The lid covers the two water tanks on top of a floor robot's station. The user lifts it by hand at the front, and it must stay open by itself.

Datum: x from the middle, y back from the tower's front, z up from the floor, in mm.

- Tower plan: 409 wide at y 218, 280 deep, front corners of radius 50.
- Edges below the lid: sides at z 513, back cover at z 516.8, but cut down to z 511 behind y 272. For the first 86 mm from the front there is instead a band set back 3.4, from z 505.5 to z 518.8.
- Hinge: 3 mm steel pins along x at y 272, z 522, held in pairs of lugs with a 16.6 gap centred on x ±110. The lugs stand on a deck at z 518.4 and reach z 525.4.
- A fixed upright face at y 275, from z 508 to 518, can stop the open lid.
- Tank handles reach z 510.4.
- Highest point allowed with the lid shut: z 600.
- Hand forces only; splashes.
- 300,000 a year.

The lid is a wide, shallow visible cover, so I mould it in ABS. The top is 3 mm thick and the skirt 2.4 mm. Ribs 4 mm deep, four from front to back and three across, stiffen the flat top.

The skirt follows the tower's plan and ends 0.5 mm above the sides. At the front it stops at z 519, over the recessed band, so fingers get under a 3.4 mm overhang and no handle is needed.

Two 16 mm knuckles fit the 16.6 mm gaps with 0.3 mm on each side. Their 3.2 mm bores turn freely on the 3 mm pins. A pin from each side of the mould forms them.

Behind y 264 the lid is only 2.3 mm thick, which clears the lugs and gives the rear edge room to swing down. At 95° that edge meets the upright face at y 275. The lid then leans past vertical and stays open.

CAD program (build123d, mm):

```python
"""Station lid."""

import math
from build123d import *

DRAFT = 0.6
WIDTH = 409
DEPTH = 280
HEIGHT = 528
CORNER = 50
SEAM_Y = 218
BAND_Z = 505.5
BAND_END = 86
LID_Z = 519
SIDE_TOP = 513
HINGE_Y = 272
HINGE_Z = 522
HINGE_X = 110
LID_EAVE = HEIGHT - 2.3
KNUCKLE = 16


def flat(edges):
    face = Face(Wire(edges))
    return face if face.normal_at().Z > 0 else -face


def outline(*corners):
    """A closed sketch through corners (x, y) or (x, y, radius)."""
    points, runs = [Vector(*c[:2]) for c in corners], []
    for k, corner in enumerate(corners):
        p, r = points[k], corner[2] if len(corner) > 2 else 0
        a, b = (points[k - 1] - p).normalized(), (points[(k + 1) % len(points)] - p).normalized()
        half = math.acos(max(-1, min(1, a.dot(b)))) / 2
        runs.append((p + a * (r / math.tan(half)), p + (a + b).normalized() * (r / math.sin(half) - r), p + b * (r / math.tan(half))) if r > 0 else (p,))
    edges = []
    for run, after in zip(runs, runs[1:] + runs[:1]):
        edges += [Edge.make_three_point_arc(*run)] if len(run) == 3 else []
        edges += [Edge.make_line(run[-1], after[0])] if (run[-1] - after[0]).length > 1e-6 else []
    return flat(edges)


def rect(x0, x1, y0, y1, r=0, grow=0):
    (x0, x1), (y0, y1) = sorted((x0, x1)), sorted((y0, y1))
    return outline(*[(x, y, r + grow if r else 0) for x, y in ((x0 - grow, y0 - grow), (x1 + grow, y0 - grow), (x1 + grow, y1 + grow), (x0 - grow, y1 + grow))])


def block(w, h, at=(0, 0), r=0, grow=0):
    return rect(at[0] - w / 2, at[0] + w / 2, at[1] - h / 2, at[1] + h / 2, r, grow)


def disc(d, at=(0, 0)):
    return flat([Edge.make_circle(d / 2, Plane((at[0], at[1], 0)))])


def discs(d, points):
    return [disc(d, p) for p in points]


def prisms(sketches, z0, z1, draft=DRAFT, on=Plane.XY):
    """Sketches drawn at z0 and extruded to z1, narrowing by the draft."""
    solids = []
    for face in [f for s in (sketches if isinstance(sketches, list) else [sketches]) for f in s.faces()]:
        solid = Solid.extrude(Pos(0, 0, z0) * face, (0, 0, z1 - z0))
        if draft:
            sides = [f for f in solid.faces() if abs(f.normal_at().Z) < 0.5]
            solid = solid.draft(sides, Plane((0, 0, z0), z_dir=(0, 0, z1 - z0)), draft)
        solids.append(on.location * solid)
    return solids


def pad(sketches, z0, z1, draft=DRAFT, on=Plane.XY):
    add(prisms(sketches, z0, z1, draft, on))


def pocket(sketches, z0, z1, draft=DRAFT, on=Plane.XY):
    add(prisms(sketches, z0, z1, draft, on), mode=Mode.SUBTRACT)


def trim(sketches, z0, z1, draft=0, on=Plane.XY):
    add(prisms(sketches, z0, z1, draft, on), mode=Mode.INTERSECT)


def holes(points, d, z0, z1, on=Plane.XY):
    pocket(discs(d, points), z0, z1, 0, on)


def tower(inset=0):
    """The tower's plan. Its sides carry the draft of shell and back cover, which part at SEAM_Y."""
    x = WIDTH / 2 - inset
    return outline((2.2 - x, inset, CORNER - inset), (x - 2.2, inset, CORNER - inset), (x, SEAM_Y), (x - 0.6, DEPTH - inset, DEPTH - SEAM_Y - 2 - inset), (0.6 - x, DEPTH - inset, DEPTH - SEAM_Y - 2 - inset), (-x, SEAM_Y))


def behind(y):
    return rect(-300, 300, y, 400)


under, skirt, r = HEIGHT - 3, SIDE_TOP + 0.5, 3.2
with BuildPart() as knuckles:
    pad([block(KNUCKLE, 2 * r + 0.1, (s * HINGE_X, HINGE_Y)) for s in (1, -1)], LID_EAVE, HINGE_Z - r)
    trim(outline((HINGE_Y - r - 0.2, HEIGHT), (HINGE_Y - r, HINGE_Z - r, r - 0.1), (HINGE_Y + r, HINGE_Z - r, r - 0.1), (HINGE_Y + r + 0.2, HEIGHT)), -WIDTH / 2, WIDTH / 2, on=Plane.YZ)
with BuildPart() as lid:
    pad(tower(), skirt, HEIGHT)
    fillet(lid.faces().sort_by(Axis.Z)[-1].edges(), 1.5)
    pocket(tower(2.4), skirt, under)
    pocket(outline((-5, BAND_Z), (BAND_END + 0.2, BAND_Z), (BAND_END, LID_Z, 5), (-5, LID_Z)), -210, 210, 0, Plane.YZ)  # finger gap over the trim band
    pocket(behind(SEAM_Y - 2), skirt, LID_Z, 3)
    pocket(behind(HINGE_Y - 8), LID_Z, LID_EAVE, 3)  # room to swing
    pad([rect(x - 0.7, x + 0.7, 8, 250) for x in (-140, -45, 45, 140)] + [rect(-190, 190, y - 0.7, y + 0.7) for y in (70, 160, 240)], under, under - 4)
    add(knuckles.part.solids())
    holes([(HINGE_Y, HINGE_Z)], 3.2, -HINGE_X - KNUCKLE, HINGE_X + KNUCKLE, Plane.YZ)

result = lid.part
```
